- Lower shell of a 1.05 m unmanned survey boat: 30 kg afloat, at most 150 mm deep. 100 a year.
- Datum: bow x = 0, keel z = 0, centre line y = 0; mm.
- Deck: its skirt measures 1,034 x 534 inside and ends 20 below a sheer line that starts at z = 172 and rises 1° aft. The bond needs a gap of 1.5 or more.
- Upright trunk, 180 across, at x = 644; its foot is at z = 34.
- Two pumps at y = ±135, open astern, 80 N thrust each. Each hangs from a level face at z = 101.4 by M5 screws at x = 786 and 952, 38 either side of its shaft, and needs 47 each side and room forward to x = 705, where its cable bends.
- Cooling stems, 20 across, at x = 882, y = ±108.
- Bottom covers, M3: x/±y 680/140, 715/203, 790/66, 1000/66; six on a 228 circle round the trunk, from 30°.
- Pump and cover screws come from below, into closed inserts bonded inside.
- Sun, silt, grounding.

A metre-long shell at 100 a year suits sheet forming over a plug. ASA stands sunlight, and 2 mm keeps the shell light.

Forming asks for walls that lean. The pump pockets open downward by 4° a side from a roof 98 mm wide, which leaves 2 mm beside the 47 mm that the pump needs. The upright band under the deck leans 1.2°. Its rim stops 2 mm below the sheer, so hull and skirt overlap by 18 mm with at least 1.5 mm for the bond.

The bottom is a V of 13° aft, steepening to 30° at the forefoot, with a keel radius of 22 mm for grounding. At 98 mm from the centre line the V has risen to z = 22, so the trunk's level seat at z = 34 clears it all round.

The screw holes, 5.5 mm for the pumps and 3.4 for the covers, are drilled in a jig after forming, and hold the shell down for routing. The stems pass through holes of 20.5 mm, and the trunk through one of 180.6. The sheet thins over the pockets, so the pump screws need doublers bonded inside.

CAD program (build123d, mm):

```python
"""Hull."""

import functools
import math
from build123d import *

def tan(degrees):
    return math.tan(math.radians(degrees))


def polar(r, degrees):
    return r * math.cos(math.radians(degrees)), r * math.sin(math.radians(degrees))


WALL = 2
PASTE = 1.5                                 # least gap where the deck is bonded on: it takes up the scatter of both shells
SHEER_Z, SHEER_RISE = 172, 1                # height of the sheer line at the bow; degrees that it rises aft
LAP, LAP_DRAFT = 20, 1.2                    # the deck's skirt laps over the hull's edge
HULL_RIM, RUN_OUT = -2, 6                   # the hull's edge under the sheer; a shell's room runs on past its rim
HEADINGS = (90, 61, 11, -2.5, -90)
SHEER_POINTS = ((6, 0), (6, 38), (251, 255), (467, 266), (1044, 0))
SHEER_RADII = (16, 290, 650, 14)
HULL_DROP, HULL_FLARES, HULL_RADII = 170, (20, 22, 24, 15, 4), (16, 250, 560, 14)
CHINE_R = 8
KEEL_R = 22
MOUTH_R = 6
STEM_Z, STEM_RUN, STEM_POWER = 142, 215, 2  # the keel sweeps up to the stem
DEADRISE, BOW_DEADRISE = 13, 30             # degrees
BOW_VEE_X, BOW_VEE_FORE, BOW_VEE_AFT = 130, 190, 370
SHEER = Plane.XY.offset(SHEER_Z).rotated((0, -SHEER_RISE, 0))
WELL_X = 644
TRUNK_BORE, TRUNK_WALL, TRUNK_SEAT_Z, TRUNK_SEAT_R = 177, 1.5, 34, 98
TRUNK_D = TRUNK_BORE + 2 * TRUNK_WALL
HATCH_X = 882
PUMP_X, PUMP_Y, PUMP_Z = 986, 135, 56       # on the shaft, at the aft face of the intake housing: the impeller lies under water at rest
HANGER_Y, HANGER_T = 42, 3.42
POCKET_X, POCKET_W, POCKET_Z, POCKET_DRAFT, POCKET_R = 700, 98, PUMP_Z + HANGER_Y + HANGER_T, 4, 5
HANGER_PITCH = 76
HANGER_ROWS = (-34, -200)
HANGER_SCREWS = [(i * HANGER_PITCH / 2, z) for z in HANGER_ROWS for i in (-1, 1)]
COVER_HOLE = 3.4
RIDE_SCREWS = ((680, 140), (715, 203), (790, 66), (1000, 66))
FAIRING_SCREWS = [polar(114, 30 + 60 * k) for k in range(6)]
SINK_STEM_D = 20
SINK_STEM_Y = 108


def crossing(p, a, q, b):
    """Where the line through p with heading a meets the line through q with heading b."""
    (ux, uy), (vx, vy) = polar(1, a), polar(1, b)
    t = ((q[0] - p[0]) * vy - (q[1] - p[1]) * vx) / (ux * vy - uy * vx)
    return p[0] + t * ux, p[1] + t * uy


def rounded(corners):
    """The face inside corners (x, y, radius)."""
    with BuildSketch(mode=Mode.PRIVATE) as outline:
        Polygon(*[c[:2] for c in corners], align=None)
        for x, y, r in corners:
            if r:
                fillet(outline.vertices().sort_by_distance((x, y, 0))[0], r)
    face = outline.face()
    return face if face.normal_at().Z > 0 else -face


def both_sides(half):
    return [(x, -y, r) for x, y, r in half] + [c for c in half[::-1] if c[1]]


def plan(insets, radii):
    """The boat's outline with each of its five sides moved in."""
    points = [(x + polar(d, h - 90)[0], y + polar(d, h - 90)[1]) for (x, y), h, d in zip(SHEER_POINTS, HEADINGS, insets)]
    return rounded(both_sides([(*crossing(points[k], HEADINGS[k], points[k + 1], HEADINGS[k + 1]), radii[k]) for k in range(4)]))


def sheer_plan(inset):
    return plan([inset] * 5, [r - inset for r in SHEER_RADII])


def leaning_plan(run, whole, leans, radii, margin, inset):
    """The outline where the sides have leant in from the sheer over run; radii are its corners' after the whole run."""
    return plan([margin + run * tan(a) + inset * math.hypot(1, tan(a)) for a in leans],
                [r0 + (r1 - r0) * run / whole - margin - inset for r0, r1 in zip(SHEER_RADII, radii)])


def basin(length, width, depth, draft, corner_r, floor_r, grow, splay=0):
    """A drafted hollow with its floor on z = 0; length and width are the floor's, and splay opens its ends toward +y."""
    with BuildPart(mode=Mode.PRIVATE) as hollow:
        for z in (-grow, depth):
            out = z * tan(draft) + grow * math.hypot(1, tan(draft))
            y, back = width / 2 + out, length / 2 + out * tan(45 - splay / 2)
            front = back + 2 * y * tan(splay)
            with BuildSketch(Plane.XY.offset(z)):
                Polygon((-back, -y), (back, -y), (front, y), (-front, y), align=None)
        loft(ruled=True)
        fillet(hollow.edges().group_by(Axis.Z)[1], corner_r + grow)
        fillet(hollow.faces().sort_by(Axis.Z)[0].edges(), floor_r + grow)
    return hollow.part


KNUCKLE = WALL + PASTE + (HULL_RIM + LAP) * tan(LAP_DRAFT)   # how far inside the sheer outline the hull's flare starts


def bottom_z(x, y):
    """Height of the V bottom, which deepens toward the forefoot."""
    keel = STEM_Z * max(1 - x / STEM_RUN, 0) ** STEM_POWER
    reach = (x - BOW_VEE_X) / (BOW_VEE_AFT if x > BOW_VEE_X else BOW_VEE_FORE)
    rise = DEADRISE + (BOW_DEADRISE - DEADRISE) * (1 + math.cos(math.pi * min(abs(reach), 1))) / 2
    return keel + abs(y) * tan(rise) - KEEL_R * (math.hypot(1, tan(rise)) - 1)


def bottom_point(x, y, inset):
    """(y, z) of the bottom, moved in square to its face."""
    along, across = bottom_z(x + 0.5, y) - bottom_z(x - 0.5, y), bottom_z(x, y + 1) - bottom_z(x, y)
    return y, bottom_z(x, y) + inset * math.sqrt(1 + along ** 2 + across ** 2)


def on_bottom(x, y):
    """On the straight run of the V bottom, with z square to it and pointing into the hull."""
    return Pos(x, y, bottom_z(x, y)) * Rot(math.copysign(DEADRISE, y), 0, 0)


@functools.cache
def hull_body(inset):
    """All that lies inside the hull's outer face (inset 0) or inner face (inset WALL)."""
    with BuildPart(mode=Mode.PRIVATE) as sides:
        for z in (HULL_RIM + RUN_OUT * bool(inset), -LAP + inset * tan(HULL_FLARES[3] / 2)):
            with BuildSketch(SHEER.offset(z)):
                add(sheer_plan(KNUCKLE + inset - (z + LAP) * tan(LAP_DRAFT)))
        with BuildSketch(SHEER.offset(-LAP - HULL_DROP)):
            add(leaning_plan(HULL_DROP, HULL_DROP, HULL_FLARES, HULL_RADII, KNUCKLE, inset))
        loft(ruled=True)
    with BuildPart(mode=Mode.PRIVATE) as body:
        for x in range(-10, 1081, 30):
            with BuildSketch(Plane.YZ.offset(x)):
                y, z = bottom_point(x, 290, inset)
                add(rounded([(-y, z + 200, 0), (-y, z, 0), (*bottom_point(x, 0, inset), KEEL_R - inset), (y, z, 0), (y, z + 200, 0)]))
        loft()
        add(sides.part, mode=Mode.INTERSECT)
        fillet(body.edges(Select.NEW), CHINE_R - inset)
        # Seat of the well trunk, and pump pockets
        with BuildSketch(Plane.XZ):
            edge, roof = WELL_X + TRUNK_SEAT_R + inset, TRUNK_SEAT_Z + inset
            add(rounded([(WELL_X, roof - 50, 0), (edge + 50 * tan(POCKET_DRAFT), roof - 50, 0), (edge, roof, POCKET_R + inset), (WELL_X, roof, 0)]))
        revolve(axis=Axis((WELL_X, 0, 0), (0, 0, 1)), mode=Mode.SUBTRACT)
        fillet(body.edges(Select.NEW), MOUTH_R - inset)
        for side in (-1, 1):
            add(Pos(POCKET_X + 200, side * PUMP_Y, POCKET_Z) * Rot(180, 0, 0) * basin(400, POCKET_W, 110, POCKET_DRAFT, 47, POCKET_R, inset), mode=Mode.SUBTRACT)
            fillet(body.edges(Select.NEW), MOUTH_R - inset)
    return body.part


def turned(*profile):
    """The solid of revolution about z of a profile of (radius, z)."""
    with BuildPart(mode=Mode.PRIVATE) as body:
        with BuildSketch(Plane.XZ) as half:
            Polygon(*profile, align=None)
        revolve(half.sketch, Axis.Z)
    return body.part


def rod(d, z0, z1, bore=0):
    return turned((bore / 2, z0), (d / 2, z0), (d / 2, z1), (bore / 2, z1))


SIDES = (-1, 1)
PUMP_SCREWS = [(PUMP_X + z, side * PUMP_Y + x) for side in SIDES for x, z in HANGER_SCREWS]
COVER_SCREWS = [*[on_bottom(x, side * y) for side in SIDES for x, y in RIDE_SCREWS], *[on_bottom(WELL_X + x, y) for x, y in FAIRING_SCREWS]]
COVER_INSERTS = [place * Pos(0, 0, WALL) * Rot(180, 0, -90) for place in COVER_SCREWS]
HULL_HOLES = [*[(x, y, POCKET_Z + WALL, 5.5) for x, y in PUMP_SCREWS], *[(HATCH_X, side * SINK_STEM_Y, POCKET_Z + WALL, SINK_STEM_D + 0.5) for side in SIDES],
              (WELL_X, 0, TRUNK_SEAT_Z + WALL, TRUNK_D + 0.6)]

with BuildPart() as hull:
    add(hull_body(0))
    add(hull_body(WALL), mode=Mode.SUBTRACT)
    add([*[Pos(x, y, z) * rod(d, -WALL - 1, 1) for x, y, z, d in HULL_HOLES], *[place * rod(COVER_HOLE, -1, WALL + 1) for place in COVER_INSERTS]], mode=Mode.SUBTRACT)

result = hull.part
```
